- Holds a circulator's stator, cools it, and clamps the pump's rotor can.
- Datum: the can support's rear face. Distances run back from it, heights up from the shaft.
- Pump body: 98 mm register; joint face at 2.5 mm; four M6 screws on a 77 mm square, driven from behind. Water pushes on the clamped parts with 7.5 kN.
- Stator: 90.08 mm across, from 35.5 to 75.5 mm. Windings, up to 81 mm across, span 17 to 94 mm.
- Can's nose: 17.94 mm across, from 99.5 to 110.5 mm, under a 20 mm screw head.
- Rating plate: 2 mm thick, on the rear end, two M3 screws 28 mm either side of the shaft.
- Terminal box above: feet at height 51.5 mm, front edge at 53.5 mm; M4 screws at 40 and 86.5 mm, M4 earth post at 52 mm, lead gasket with a 13 mm neck at 21 mm.
- Condensate must drain below.
- 100,000 a year.

The stator's heat has to get out, so I choose aluminium and shrink the core into a 90.00 mm seat. The wall round it is 4.5 to 5.1 mm thick. At 100,000 a year it is die cast, with the outside tapering toward the rear.

A 97.9 mm spigot centres it in the register and presses on the can support. The joint faces stay 0.2 mm apart, so the screws clamp the support and not the flange. The flange is 7.8 mm thick. Flutes along the body let a long key reach the screws, and still leave 2.9 mm of wall at the stator.

Spigot, stator seat and the 18 mm hole for the can's nose are cut in one chucking, so they run true to each other. The end wall is 3 mm.

A milled deck on top takes the box, earth post and leads, and a set screw that holds the stator when hot. Two rests carry the box's front edge. Two 3 mm drains open below, before and behind the stator.

CAD program (CadQuery, mm):

```python
"""Motor housing. The shaft is the y axis, running back, and z is up; the can support's rear face, the brief's datum, is at y = 29.5."""

import math
import cadquery as cq

DRAFT = math.tan(math.radians(1))
JOINT_Y = 32
REGISTER_D, SEAT_Y, JOINT_GAP = 98, 26, 0.2  # the housings stand apart, so that their screws clamp plate, can and support
SCREW_SQUARE = 77
CORE_Y = 65
CORE_L = 40
NOSE_D = 18
CAN_T = 0.5
PLATE_T = 1.5
SUPPORT_T = 1.5
CAN_Y = SEAT_Y + PLATE_T
STATOR_D = 90
MOTOR_D, MOTOR_PAD, MOTOR_RING_D, REST_X = 101, 94, 104, 34
MOTOR_FLANGE, MOTOR_END_Y, MOTOR_WALL, MOTOR_MOUTH, SPIGOT_Y, SPIGOT_PLAY = 8, 133, 3, 90.5, CAN_Y + CAN_T + SUPPORT_T, 0.1
DECK_Z = 51.5
LEAD_Y = 50.5
LEAD_HOLE = 13
EARTH_Y = 81.5
BOX_SCREW_Y = (69.5, 116)
RATING_SCREW_X = 28
STATOR_SCREW_Y = 96
DRAIN_D, DRAIN_Y = 3, (43.5, 125.5)  # before and behind the stator, clear of its end turns
BOX_AT = (-13, 81, 53.5)
CORNERS = [(x * SCREW_SQUARE / 2, z * SCREW_SQUARE / 2) for x, z in ((1, 1), (-1, 1), (-1, -1), (1, -1))]


def across(y):
    """The plane square to the shaft at y, facing the front."""
    return cq.Workplane("XZ", origin=(0, y, 0))


def outline(*corners):
    """A face through corners (u, v), or (u, v, radius) where they are rounded."""
    points = [c[:2] for c in corners]
    flat = cq.Sketch().polygon([*points, points[0]])
    for u, v, *radius in corners:
        if radius:
            flat = flat.reset().vertices(cq.NearestToPointSelector((u, v, 0))).fillet(radius[0])
    return flat.reset()


def turned(*corners):
    """An outline of (radius, y) revolved about the shaft."""
    return cq.Workplane("XY").placeSketch(outline(*corners)).revolve(360, (0, 0, 0), (0, 1, 0))


def motor_casting():
    """The motor housing as it leaves the die, parted at the back of its flange."""
    parting, front, end = JOINT_Y + MOTOR_FLANGE, SPIGOT_Y - 0.5, MOTOR_END_Y - MOTOR_WALL
    body, seat = MOTOR_D / 2, STATOR_D / 2
    flange = (
        cq.Sketch()
        .rect(MOTOR_PAD - 2, MOTOR_PAD)
        .vertices()
        .fillet(7.5)
        .reset()
        .circle(MOTOR_RING_D / 2)
        .clean()
    )
    casting = across(parting).placeSketch(flange).extrude(MOTOR_FLANGE + 0.5, taper=1.5)
    casting = casting.union(
        turned((0, front), (REGISTER_D / 2 + 0.4, front), (REGISTER_D / 2 + 0.6, JOINT_Y - 0.5, 0.8),
               (body + 1, JOINT_Y - 0.5), (body + 1, parting), (body, parting, 0.8),
               (body - 1.5, MOTOR_END_Y, 8), (0, MOTOR_END_Y))
    )

    # flutes let the screws pass
    root = parting - MOTOR_FLANGE - 1
    flute = turned((0, root), (3.3 + (parting - root) * DRAFT, root), (3.3, parting), (5.4, parting),
                   (5.6, parting + 3), (7, MOTOR_END_Y), (0, MOTOR_END_Y))
    for x, z in CORNERS:
        casting = casting.cut(flute.translate((x, 0, z)))

    for half, stop in ((10, LEAD_Y + 11), (6.5, BOX_SCREW_Y[1] + 8)):  # deck for the terminal box
        deck = outline((-half - 5, -5.5), (half + 5, -5.5), (half, 1.7, 1.5), (-half, 1.7, 1.5))
        casting = casting.union(
            across(parting).center(0, DECK_Z).placeSketch(deck).extrude(parting - stop, taper=0.8)
        )

    for x in (-REST_X, REST_X):  # rests under the box's front edge
        sections = []
        for y, width, top in ((JOINT_Y + 0.5, 3.6, 49), (parting, 4.4, BOX_AT[2])):
            inward = math.copysign(width / 2, -x)
            corners = [(x - inward, 46), (x - inward, top), (x + inward, top), (x + inward * (top - 45), 46)]
            sections.append(cq.Wire.makePolygon([cq.Vector(u, y, v) for u, v in corners], close=True))
        casting = casting.union(cq.Workplane(obj=cq.Solid.makeLoft(sections)))

    return casting.cut(turned((0, front), (seat - 0.05, front), (seat - 1.85, end, 3), (0, end)))


spigot, mouth, seat, shoulder = (REGISTER_D - SPIGOT_PLAY) / 2, MOTOR_MOUTH / 2, STATOR_D / 2, CORE_Y + CORE_L
face = JOINT_Y + JOINT_GAP
housing = motor_casting().cut(
    turned((0, 0), (70, 0), (70, face), (spigot, face), (spigot, SPIGOT_Y), (mouth, SPIGOT_Y), (mouth, CORE_Y - 4),
           (seat, CORE_Y - 2), (seat, shoulder), (NOSE_D / 2, shoulder), (NOSE_D / 2, MOTOR_END_Y), (0, MOTOR_END_Y))
)

deck = cq.Workplane("XY", origin=(0, 0, DECK_Z))
housing = housing.cut(deck.box(40, 3 * MOTOR_END_Y, 10, centered=(True, True, False)))
housing = housing.cut(deck.center(0, LEAD_Y).circle(LEAD_HOLE / 2).extrude(-12))
housing = housing.cut(
    cq.Workplane("XY", origin=(0, 0, DECK_Z))
    .pushPoints([(0, y) for y in (EARTH_Y, STATOR_SCREW_Y, *BOX_SCREW_Y)])  # M4
    .circle(2)
    .extrude(-12)
)
housing = housing.cut(
    cq.Workplane("XY", origin=(0, 0, -mouth))
    .pushPoints([(0, y) for y in DRAIN_Y])  # condensate drains
    .circle(DRAIN_D / 2)
    .extrude(6, both=True)
)
housing = housing.cut(
    across(MOTOR_END_Y)
    .pushPoints([(RATING_SCREW_X, 0), (-RATING_SCREW_X, 0)])  # M3
    .circle(1.5)
    .extrude(MOTOR_WALL)
)

result = housing
```
